- The only fastener of a small rover's wheel: clamps it, centres it and closes the hub to the eye.
- Datum: the wheel's clamping face, outward positive.
- Wheel: bore 9.25 across through a 2.4 thick web behind the face; recess 17.6 across and 6 deep in front of it.
- Stud on the axis: M7 x 0.5, thread from −1.2 to 1.5 with its last 0.4 chamfered, plain nib to 2.0. Behind it a 12 mm hexagon ends at −2.4, and the cap must not touch it.
- Taken off by hand tool from outside; nothing may stick out of the recess for a paw or chair leg to catch.
- The wheel turns both ways, 0.7 N m at most.
- 20 a year.

I make it a closed nut, turned from 6061-T6 bar in two set-ups and painted to match the wheel. A hexagon head would need a socket round it in the recess, so four holes for a pin driver do the turning.

The head is 13.4 across and 4 high, 2 mm below the recess's rim. A sleeve of 9 mm enters the 9.25 bore and centres the wheel. It is 2.0 long, so it ends 0.4 short of the hexagon and the clamping force goes into the web. The thread engages at full depth over 2.3 mm, more than four turns at this pitch.

The pin holes are 1.5 mm on a radius of 5.1, midway between thread and outside, with 0.85 mm of metal on either side below the rounded edge. Since the wheel turns both ways, the thread goes on with threadlocker.

The part in OpenSCAD (millimetres):

```openscad
// Hub cap. A closed nut that clamps the rim on the coupling; its origin lies in the face that bears on the rim.

$fn = 96;
eps = 0.01;

LEAD_IN = 0.3;

// the cap is the wheel's nut
CAP_D = 13.4;
CAP_H = 4;
CAP_EDGE_R = 1.2;

// holes for a pin driver
CAP_PINS = 4;
CAP_PIN_R = 5.1;
CAP_PIN_D = 1.5;
CAP_PIN_DEPTH = 2;

// the cap's sleeve centres the rim and stays 0.4 off the hexagon
SLEEVE_D = 9;
SLEEVE_L = 2;
CAP_BORE_L = 5.2;
CAP_THREAD_L = 4.4;

STUD_D = 7;
STUD_PITCH = 0.5;

module body() {
    rotate_extrude()
        polygon(concat(
            [
                [0, -SLEEVE_L],
                [SLEEVE_D / 2 - LEAD_IN, -SLEEVE_L],
                [SLEEVE_D / 2, -SLEEVE_L + LEAD_IN],
                [SLEEVE_D / 2, 0],
                [CAP_D / 2, 0]
            ],
            [for (i = [0:24]) let (a = i * 90 / 24)
                [CAP_D / 2 - CAP_EDGE_R + CAP_EDGE_R * cos(a),
                 CAP_H - CAP_EDGE_R + CAP_EDGE_R * sin(a)]],
            [[0, CAP_H]]
        ));
}

module cap() {
    difference() {
        body();
        translate([0, 0, -SLEEVE_L - eps]) {
            cylinder(d = STUD_D - STUD_PITCH, h = CAP_BORE_L + eps);
            cylinder(d = STUD_D, h = CAP_THREAD_L + eps); // tapped
        }
        for (i = [0:CAP_PINS - 1])
            rotate([0, 0, i * 360 / CAP_PINS])
                translate([CAP_PIN_R, 0, CAP_H - CAP_PIN_DEPTH])
                    cylinder(d = CAP_PIN_D, h = CAP_PIN_DEPTH + eps);
    }
}

cap();
```
